We need the tail structure of a farm drone, joining two folding rotor arms, two side beams and two rear legs; 30,000 a year, used among fertiliser and wash water. From a datum on the centre line (x right, y forward, z up and square to the frame, which the drone carries 6° nose up; mm), each arm turns on a vertical 14 mm pin at (±212, 22) between fork faces 52 apart and stops against a 10 mm post, 45 long, at (±203, -58); each beam, 27 wide and 56 high, has its inner face at x = ±165, starts near y = 78, z = 10, falls forward at 25° and is held by four M6 screws and two 10 mm dowels; each leg seats near (±168, -24, -30), runs down 27° aft and 7° outward, and is held by an M8 screw. M4 screws at z = 27 hold the power board at (±60, -58) and (±60, -116), its battery socket at (±60, -81), the tail's upper shell at (±120, -116) and the battery's guides at (±157, -20) and (±157, 74); at z = -27 they hold the tail's lower shell at (±60, -116). A 4 mm latch sensor stands beside each post, at (±194, -53). A battery 280 wide and 12.1 kg drops through between y = -43 and 92, and each arm lifts 500 N at (±815, -485).

The lift acts 655 mm outboard of the bar beside the battery, so it twists that bar with up to 500 x 0.655 = 328 N m. This calls for a tough one-piece part, and 30,000 a year pays for forging dies. I forge it in 6061-T6 and anodise it.

The section is an H: a 4 mm web on the parting plane, with ribs mostly 22 mm high above and below at 3° draft, so both dies release. The plan is a bar across the back with an arm down each side, which leaves the battery's way open. Beside the battery the rib is 18 mm thick, then 10 mm; the ribs to the hinge are 8 mm and the ordinary ones 4 mm.

Only working faces are machined. The hinge knuckles are milled to 50 mm high, which leaves 1 mm at each end for a thrust washer in the 52 mm fork. The beam faces are milled flat at x = ±165, and the pin and post holes are reamed.

Ribs close the triangle between (±60, -58), (±120, -116) and (±152, -58) on all sides, and without a drain it would hold about 7 mm of water behind its lowest rib. So it has a 5.3 mm hole through the web at (±118, -98), like the other drains. The hole is near the rear corner, which is the lowest, as the frame stands nose up.

The part in CadQuery (millimetres):

```python
"""Rear frame, drawn in its deck, which is the brief's datum; z = 0 is the middle of the web. The branches for FRONT_ARM draw the frame at the beams' other end."""

import math
import cadquery as cq


class Arm:
    def __init__(self, deck, root_x, heading):
        self.deck, self.root_x, self.heading = deck, root_x, heading


DECK_TILT = 6  # both frames stand nose up, so that the folded arms pass one above the other
REAR = cq.Location((0, -229, 601), (1, 0, 0), DECK_TILT)
FRONT = cq.Location((0, 341, 500), (1, 0, 0), DECK_TILT)
REAR_ARM = Arm(REAR, 195, -38)
FRONT_ARM = Arm(FRONT, 197, 29.5)
HINGE, HINGE_D, KNUCKLE_R, KNUCKLE_H = (0, 28), 14, 14, 25
POST = (42, -41)
POST_D = 10
POST_LUG_R = 9
POST_LUG_H = 8
SENSOR_AT = (32, -42)
SENSOR_D = 4
FORGE_DRAFT = 3
LID_T = 1
WEB_T, RIB_T, KNUCKLE_RIB_T, RIB_H, NODE_H = 4, 4, 8, 22, 27
NECK_T, SIDE_RIB_T = 18, 10  # a rear arm's lift twists the bar beside the battery
BEAM_X = 165
BEAM_W = 27
STUB_T = 11
REAR_LAP = 100
FRONT_LAP = -115
LAP_BOLTS = [(a, b) for a in (15, -15) for b in (15, -15)]
LAP_DOWELS = (-14, 32)
LAP_DOWEL = (10, 14)
STUB_X = BEAM_X - STUB_T / 2
POWER_SCREWS, SOCKET_SCREW, TAIL_WELL, GUIDE_SCREWS = [(60, -58), (60, -116)], (60, -81), (120, -116), [(157, -20), (157, 74)]
DISTRIBUTION_SCREWS = [(87, 50), (87, 140)]
DISTRIBUTION_Z = 14
MODULE_Z = -12
NOSE_WELLS, BELLY_WELLS, HORN_FACE, HORN_Z = [(105, -25), (116, 166)], [(126, 45), (116, 166)], 174, 3
DRAINS = {REAR_ARM: [(40, -106), (78, -100), (118, -98), (178, 26)], FRONT_ARM: [(75, -70), (102, 100)]}
TIE_HOLES = {REAR_ARM: [(153, -77), (164, -75)], FRONT_ARM: [(144, 29), (154, 36)]}
CELL_SCREW, RADIO_SCREW = (20, -88), (45, -25)
SKID_D = 28
SKID_X = 231
SKID_SPLAY = 6.5
SHOE_T = 3
SKID_Z = SKID_D / 2 + SHOE_T
SKID_PATH = [(-250, 555), (-460, 0), (-292, 0), (-182, 80), (105, 80), (228, 0), (388, 0), (290, 450)]
LEG_BOSS_T = 46
X, Y, Z = cq.Vector(1, 0, 0), cq.Vector(0, 1, 0), cq.Vector(0, 0, 1)
PITCH = {3: 0.5, 4: 0.7, 5: 0.8, 6: 1, 8: 1.25}
TAP_DRILL = {3: 2.5, 4: 3.3, 5: 4.2, 6: 5, 8: 6.8}


def tan(degrees):
    return math.tan(math.radians(degrees))


def polar(r, degrees, z=0):
    return cq.Vector(r * math.cos(math.radians(degrees)), r * math.sin(math.radians(degrees)), z)


def spot(frame, *p):
    """A point of a frame, in the frame above it."""
    return cq.Vector(*(frame * cq.Location(cq.Vector(*p))).toTuple()[0])


def way(frame, *d):
    return spot(frame, *d) - spot(frame, 0, 0, 0)


def facing(at, along):
    return cq.Location(cq.Plane(cq.Vector(at), None, along))


def both(points):
    """Points on the right, and their twins on the left."""
    return [(s * p[0], *p[1:]) for p in points for s in (1, -1)]


def turned(*profile):
    """An (r, z) outline revolved about z."""
    return cq.Workplane("XZ").polyline(profile).close().revolve(360, (0, 0), (0, 1)).val()


def outline(points, r=0):
    face = cq.Face.makeFromWires(cq.Wire.makePolygon([cq.Vector(*p) for p in points], close=True))
    return face.fillet2D(r, face.Vertices()) if r else face


def rect(x0, x1, y0, y1):
    return [(x0, y0), (x1, y0), (x1, y1), (x0, y1)]


def slab(points, z0, z1, draft=0, r=0):
    """An outline with round corners at z0, drawn to z1 and narrowing by its draft."""
    if z1 < z0:
        return slab(points, -z0, -z1, draft, r).mirror("XY")
    face, height = outline(points, r), z1 - z0
    if draft < 0:
        foot = face.outerWire()
        top = foot.offset2D(-height * tan(draft), "intersection")[0].moved(cq.Location(Z * height))
        solid = cq.Solid.makeLoft([foot, top])
    else:
        solid = cq.Solid.extrudeLinear(face, Z * height, draft)
    return solid.moved(cq.Location(Z * z0))


def block(x0, x1, y0, y1, z0, z1):
    return cq.Solid.makeBox(x1 - x0, y1 - y0, z1 - z0, cq.Vector(x0, y0, z0))


def strut(a, b, section):
    """A section (across, z) drawn from a to b."""
    a, b = cq.Vector(*a[:2]), cq.Vector(*b[:2])
    across = Z.cross(b - a).normalized()
    wire = cq.Wire.makePolygon([a + across * u + Z * z for u, z in section], close=True)
    return cq.Solid.extrudeLinear(cq.Face.makeFromWires(wire), b - a)


def drilled(at, along, d, depth, tap=0, tap_depth=0, ream=0):
    """What drills, taps and reamers take away."""
    r, mouth = d / 2, (tap or ream or d) / 2
    deep = tap_depth or depth - 1
    step = [(mouth, deep), (r, deep)] if mouth > r else []
    return turned((0, -1), (mouth, -1), *step, (r, depth), (0, depth + r * tan(31))).moved(facing(at, along))


def tapped(at, along, size, depth, through=0):
    """A tapped hole; a blind one is drilled three pitches deeper."""
    return drilled(at, along, TAP_DRILL[size], through or depth + 3 * PITCH[size], size, depth)


def reamed(at, along, d, depth):
    return drilled(at, along, round(d - 0.2, 1) if d < 13 else round(d) - 0.5, depth + 1, ream=d)


def hinge_frame(arm, side):
    """In the deck: x along the open arm, y to the side that it folds to."""
    along = polar(1, arm.heading)
    up = side * (1 if arm.heading < 0 else -1)
    return cq.Location(cq.Plane(X * (side * arm.root_x), cq.Vector(side * along.x, along.y, 0), Z * up))


def skid_frame(side):
    """x forward, y up the splayed plane of the skid."""
    return cq.Location(cq.Plane(cq.Vector(side * SKID_X, 0, SKID_Z), Y, cq.Vector(1, 0, side * tan(SKID_SPLAY))))


def leg_frame(rear):
    """In the skid's frame: z = 0 at the leg's seat under the frame and points down the leg, x along the skid's normal."""
    top, knee = (SKID_PATH[0], SKID_PATH[1]) if rear else (SKID_PATH[-1], SKID_PATH[-2])
    return cq.Location(cq.Plane(cq.Vector(*top), Z, cq.Vector(*knee) - cq.Vector(*top)))


def knuckle_and_post(arm):
    return [spot(hinge_frame(arm, 1), *p).toTuple()[:2] for p in (HINGE, POST)]


def sensor_place(arm):
    return spot(hinge_frame(arm, 1), *SENSOR_AT).toTuple()[:2]


def leg_seat(arm, side=1):
    """In the deck: z = 0 on the seat, pointing down the leg."""
    return arm.deck.inverse * skid_frame(side) * leg_frame(arm is REAR_ARM)


def beam_frame(side):
    """x to the right from the beam's inner face, y along it from the middle of the rear lap."""
    start, end = spot(REAR, side * BEAM_X, REAR_LAP, 0), spot(FRONT, side * BEAM_X, FRONT_LAP, 0)
    return cq.Location(cq.Plane(start, X, X.cross(end - start)))


BEAM_SPAN = (spot(FRONT, 0, FRONT_LAP, 0) - spot(REAR, 0, REAR_LAP, 0)).Length


def forged_rib(a, b, up, down, width=RIB_T):
    half = [(width / 2 - 0.9, 0), (width / 2, -1.2)]
    flank = lambda h, s: [(u, s * (h + z)) for u, z in half] + [(width / 2 + (h - 5) * tan(FORGE_DRAFT), s * 5), (width / 2 + h * tan(FORGE_DRAFT) + 2.2, s * (WEB_T / 2 - 0.3))]
    right = flank(up, 1) + [(width / 2 + max(up, down) * tan(FORGE_DRAFT) + 2.4, 0)] + flank(down, -1)[::-1]
    return strut(a, b, right + [(-u, z) for u, z in right[::-1]])


def forged_node(x, y, r, up, down):
    foot = r + max(up, down) * tan(FORGE_DRAFT)
    node = turned((0, up), (r - 0.6, up), (r, up - 0.6), (foot, 0), (r, 0.6 - down), (r - 0.6, -down), (0, -down))
    return node.moved(cq.Location(cq.Vector(x, y, 0)))


def frame_forging(arm):
    """An H section: a web on the parting, ribs above and below it."""
    knuckle, post = knuckle_and_post(arm)
    high, low, tall = RIB_H, 9, NODE_H
    if arm is REAR_ARM:
        corner, neck, (near, far), aft, fore, stub = (152, -58), (160, -18), POWER_SCREWS, (160, 4), (158, 50), (50, REAR_LAP + 40)
        web = [(-5, -116), TAIL_WELL, post, (190, -36), (190, -4), knuckle, fore, aft, corner, (-5, -58)]
        ribs = [((0, -116), TAIL_WELL, high, high), ((0, -58), corner, high, high, 6), (corner, neck, high - 0.5, high - 0.5, NECK_T), ((160, -20), (160, 50), high, high, SIDE_RIB_T), (fore, knuckle, high + 2.5, high + 2.5, KNUCKLE_RIB_T),
                (aft, knuckle, low, high, KNUCKLE_RIB_T), (TAIL_WELL, corner, low, high), (near, far, high, high), (near, TAIL_WELL, high - 1, high - 1), (TAIL_WELL, post, 6.5, 6.5), (corner, post, 6.5, 6.5)]
        nodes = [(*corner, NECK_T / 2 + 1.5, high + 1, high + 1), (*neck, NECK_T / 2 + 1.5, high + 0.5, high + 0.5), (*TAIL_WELL, 6.5, tall, high + 1), *[(*p, 6, tall, tall) for p in POWER_SCREWS], *[(*p, 6, tall, high + 1) for p in (SOCKET_SCREW, *GUIDE_SCREWS)], (*fore, 8, tall - 1, tall + 0.5)]
        windows = []  # the web shields the power board from below
    else:
        corner, inner, (well, horn), (rim, _), stub = (161, -88), (150, -25), NOSE_WELLS, BELLY_WELLS, (FRONT_LAP - 40, -76)
        web = [(-5, -88), corner, knuckle, (178, -16), (164, 18), (170, 44), post, (138, 62), horn, (-5, horn[1])]
        ribs = [((0, -88), corner, high, high), ((0, -25), inner, high, high), (inner, knuckle, high, high, 6), (corner, knuckle, high, high, KNUCKLE_RIB_T), (inner, corner, high, high),
                (RADIO_SCREW, CELL_SCREW, high - 1, high - 1), (well, corner, high - 1, high - 1), (inner, rim, low, low), (rim, horn, low, low), ((0, horn[1]), horn, 6.5, 6.5), (rim, post, 6.5, 6.5, 9)]
        nodes = [(*inner, 7, high + 1, high + 1), (160, -63, 9, high + 1.5, high + 1.5), (155, -77, 8, high + 2, high + 2), (153, -84, 8.5, high + 2.5, high + 2.5), (*well, 6, tall, high + 1), (*RADIO_SCREW, 6, tall, high + 1), (*CELL_SCREW, 6, tall, high + 1), (*rim, 7.5, low + 1, tall), (*horn, 9, tall, tall),
                 *[(*p, 5.5, DISTRIBUTION_Z, -MODULE_Z - LID_T) for p in DISTRIBUTION_SCREWS], *[(17, y, 5.5, 6, -MODULE_Z - LID_T) for _, y in DISTRIBUTION_SCREWS]]
        windows = [rect(27, 77, -12, 156), rect(-20, 16, -76, -37)]
    nodes += [(*knuckle, KNUCKLE_R, KNUCKLE_H + 1, KNUCKLE_H + 1), (*post, POST_LUG_R, POST_LUG_H, POST_LUG_H), (*sensor_place(arm), 5, POST_LUG_H - 0.5, POST_LUG_H - 0.5)]
    seat = leg_seat(arm)
    foot, head = spot(seat, 0, 0, -5), spot(seat, 0, 0, -LEG_BOSS_T)
    clear = head + way(seat, 0, 0, 1) * ((tall - head.z) / way(seat, 0, 0, 1).z)
    half = cq.Workplane().add([slab(web, 0, s * WEB_T / 2, 10) for s in (1, -1)]).combine()
    for window in windows:
        for s in (1, -1):
            half = half.cut(slab(window, 0, s * WEB_T, -10, 8))
    half = half.add([forged_rib(*r) for r in ribs]).combine()
    half = half.add([forged_node(*n) for n in nodes]).combine()
    half = half.add([slab(rect(STUB_X - STUB_T / 2 - 1, BEAM_X + 2.3, *stub), 0, s * (NODE_H - 0.5), FORGE_DRAFT, 4) for s in (1, -1)]).combine()
    # the leg's boss, with its seat below and a well for the screw's head above
    half = half.union(cq.Workplane(obj=forged_node(foot.x, foot.y, 18, 5, 45).intersect(block(-60, 60, -60, 60, -90, 0).moved(seat))))
    half = half.union(cq.Workplane(obj=forged_node(*((head + clear) * 0.5).toTuple()[:2], 11.5 + (clear - head).Length / 5, high + 0.5, 10)))
    well_plan = rect(clear.x - 7, head.x + 7, min(head.y, clear.y) - 7, max(head.y, clear.y) + 7)
    screw_well = slab(well_plan, 0, 40, -FORGE_DRAFT, 6.9).intersect(block(-60, 60, -60, 60, -120, -LEG_BOSS_T).moved(seat))
    half = half.cut(cq.Workplane(obj=screw_well))
    half = half.cut(block(-50, 0, -300, 300, -60, 60))
    return half.mirror("YZ", union=True)


def lap_bolts(arm, side):
    """In the deck: where the screws of a side beam's lap meet its inner face."""
    lap = arm.deck.inverse * beam_frame(side) * cq.Location(Y * (0 if arm is REAR_ARM else BEAM_SPAN))
    return [spot(lap, 0, a, b) for a, b in LAP_BOLTS]


def lap_dowels(arm):
    """Along the beam."""
    return [a if arm is REAR_ARM else BEAM_SPAN - a for a in LAP_DOWELS]


def frame_holes(arm):
    knuckle, post = knuckle_and_post(arm)
    holes = [reamed((x, y, KNUCKLE_H), -Z, HINGE_D + 0.03, 2 * KNUCKLE_H + 2) for x, y in both([knuckle])]
    holes += [reamed((x, y, POST_LUG_H), -Z, POST_D - 0.02, 2 * POST_LUG_H + 2) for x, y in both([post])]
    holes += [drilled((x, y, POST_LUG_H - 0.5), -Z, SENSOR_D + 0.1, 2 * POST_LUG_H + 1) for x, y in both([sensor_place(arm)])]
    for side in (1, -1):
        seat = leg_seat(arm, side)
        holes += [reamed(spot(arm.deck.inverse * beam_frame(side), 0, a, 0), X * -side, LAP_DOWEL[0] - 0.02, STUB_T + 3) for a in lap_dowels(arm)]
        holes += [drilled(spot(seat, 0, 0, -LEG_BOSS_T), way(seat, 0, 0, 1), 8.5, LEG_BOSS_T + 2), *[tapped(p, X * -side, 6, 17, 19) for p in lap_bolts(arm, side)]]
    if arm is REAR_ARM:
        tops, bottoms = [(*p, NODE_H) for p in (*POWER_SCREWS, SOCKET_SCREW, TAIL_WELL, *GUIDE_SCREWS)], [(*POWER_SCREWS[1], -NODE_H)]
    else:
        tops = [(*p, NODE_H) for p in (*NOSE_WELLS, RADIO_SCREW, CELL_SCREW)]
        bottoms = [(*p, -NODE_H) for p in BELLY_WELLS]
        holes += [tapped((x, y, DISTRIBUTION_Z), -Z, 4, 27, 29) for x, y in both(DISTRIBUTION_SCREWS)]
        holes += [tapped((x, y, MODULE_Z + LID_T), Z, 4, 19, 21) for x, y in both([(17, y) for _, y in DISTRIBUTION_SCREWS])]
        holes += [tapped((x, HORN_FACE, HORN_Z), -Y, 4, 10) for x, _ in both(NOSE_WELLS[1:])]
    return holes + [tapped(p, -Z, 4, 11.5) for p in both(tops)] + [tapped(p, Z, 4, 10.5) for p in both(bottoms)]


def web_holes(arm):
    """Drains, by which the forging is also screwed down for milling, and a pair on each side for the tie of the arm's bundle."""
    return [drilled((x, y, WEB_T / 2), -Z, 5.3, WEB_T + 2) for x, y in both(DRAINS[arm] + TIE_HOLES[arm])]


def lap_span(arm):
    """The milled length of a stub."""
    return (REAR_LAP - 39, REAR_LAP + 53) if arm is REAR_ARM else (FRONT_LAP - 53, FRONT_LAP + 39)


LAP_CUTTER = 14
arm = REAR_ARM

knuckle, _ = knuckle_and_post(arm)
frame = frame_forging(arm)
knuckle_faces = cq.Workplane("XY", origin=(0, 0, KNUCKLE_H)).pushPoints(both([knuckle])).circle(34 / 2).extrude(5)
frame = frame.cut(knuckle_faces).cut(knuckle_faces.mirror("XY"))
for s in (1, -1):
    frame = frame.cut(slab(rect(*sorted((s * BEAM_X, s * (BEAM_X + BEAM_W + 3))), *lap_span(arm)), -30, 30, 0, LAP_CUTTER / 2))
if arm is FRONT_ARM:
    for x, _ in both(NOSE_WELLS[1:]):
        frame = frame.cut(block(x - 20, x + 20, HORN_FACE, HORN_FACE + 10, -30, 30))

result = cq.Workplane(obj=frame.val().cut(*frame_holes(arm), *web_holes(arm)).clean())
```
